- One of two upright walls that keep a 127 mm ball under the hole it will be lifted through. The walls' inner faces are 146 mm apart.
- Datum: the robot's middle (y = 0) and the floor (z = 0).
- Standoffs for M4 screws: (±53, 75) and (±53, 172) from the chassis side, (±20.5, 45) from the ball ramps.
- Three motors lie across the robot and pass under the wall, with their axes at (0, 33) and (±40, 33). They are 36 mm round there.
- A lever 4 mm thick swings through one of the walls at y = 0, between z = 54 and 86. Its servo hub is beside it.
- An intake slides in from each end. The nose of its side cheek is rounded to 11 mm about (±73, 163.5), and its underside rises inward at 18.4°. The wall must hold that nose up against about 80 N of belt pull.
- Two a year, one for each side.

Both walls can be the same piece if it is symmetrical and carries the lever's slot on either side, so I cut two alike from 3 mm 6061 sheet.

The slot is 18 mm wide, open at the bottom and closed at z = 95. That leaves 7 mm on each side of the lever for the servo hub, and 9 above its highest point.

The main panel ends at y = ±59, just past the standoffs. From there a ledge runs out to y = ±79 under each intake nose, sloped to the same 18.4°, so that the cheek slides on and rests along it. The ledge is about 32 mm deep at its root. 80 N at 15 mm gives 1.2 N m, only 2.4 MPa.

Small round ears carry the two lower ramp screws. They are 8.8 mm across and can't grow: the outer motors pass 0.5 mm away. A honeycomb of 9 mm holes lightens the middle.

The part in CadQuery (millimetres):

```python
"""Centre wall. Keeps the ball under the hole it is lifted through; the lever swings through its slot. Each intake's cheek slides on to a ledge, which takes the belt's pull.

Drawn lying flat: x here is the brief's y, y is its z (height over the floor), and the sheet's thickness runs along z.
"""

import math
import cadquery as cq

T = 3
M4 = 4.3
FEED = (-73, 163.5)
INTAKE_POSTS = [(-121, 155), (-131.5, 143), (-146, 142)]
CHEEK_BELLY, CHEEK_NOSE = (*INTAKE_POSTS[1], 10), (*FEED, 11)  # y, z and radius
RAIL_BOLT = (20.5, 45)
WALL_POSTS = [(53, 172), (53, 75)]
WALL_EDGE, LEDGE_REACH, LEDGE_TIP, LEDGE_FOOT = 59, 10, 7, 125  # a ledge under each cheek's nose


def polar(radius, angle, about=(0, 0)):
    return about[0] + radius * math.cos(math.radians(angle)), about[1] + radius * math.sin(math.radians(angle))


def bearing_of(a, b):
    return math.degrees(math.atan2(b[1] - a[1], b[0] - a[0]))


def flipped(points):
    return [(-p[0], *p[1:]) for p in points]


def both(points):
    return [*points, *flipped(points)]


def outline(points):
    """A polygonal sheet with rounded corners; a third number in a point is that corner's own radius."""
    sheet = cq.Workplane("XY").polyline([p[:2] for p in points]).close().extrude(T)
    for point in points:
        if len(point) > 2:
            corner = cq.selectors.NearestToPointSelector((*point[:2], T / 2))
            sheet = sheet.edges(corner).fillet(point[2])
    return sheet


slope = bearing_of(CHEEK_BELLY, CHEEK_NOSE) - math.degrees(math.asin((CHEEK_NOSE[2] - CHEEK_BELLY[2]) / math.dist(CHEEK_BELLY[:2], FEED)))
tip = polar(-LEDGE_REACH, slope, polar(CHEEK_NOSE[2], slope - 90, FEED))
root = (-WALL_EDGE, tip[1] - (WALL_EDGE + tip[0]) * math.tan(math.radians(slope)))
ledge = flipped([(-WALL_EDGE, LEDGE_FOOT, 6), (tip[0], tip[1] - LEDGE_TIP, 3), (*tip, 3), (*root, 2)])
half = [(9, 95, 3), (9, 55, 2), (RAIL_BOLT[0] - 3, RAIL_BOLT[1] - 1), (RAIL_BOLT[0] + 3, RAIL_BOLT[1] - 1), (30, 53, 6), (WALL_EDGE, 69, 5), *ledge, (WALL_EDGE, 178, 6)]
honeycomb = [
    (6 * math.sqrt(3) * column, 131 + 12 * row + (3 if column % 2 else -3))
    for column in range(-4, 5)
    for row in range(-2, 3)
]

bosses = cq.Workplane("XY").pushPoints(both([RAIL_BOLT])).circle(8.8 / 2).extrude(T)
windows = cq.Workplane("XY").pushPoints(honeycomb).circle(4.5).extrude(T)
bolts = cq.Workplane("XY").pushPoints(both([RAIL_BOLT, *WALL_POSTS])).circle(M4 / 2).extrude(T)

result = outline([*half, *flipped(half)[::-1]]).union(bosses).cut(windows).cut(bolts)
```
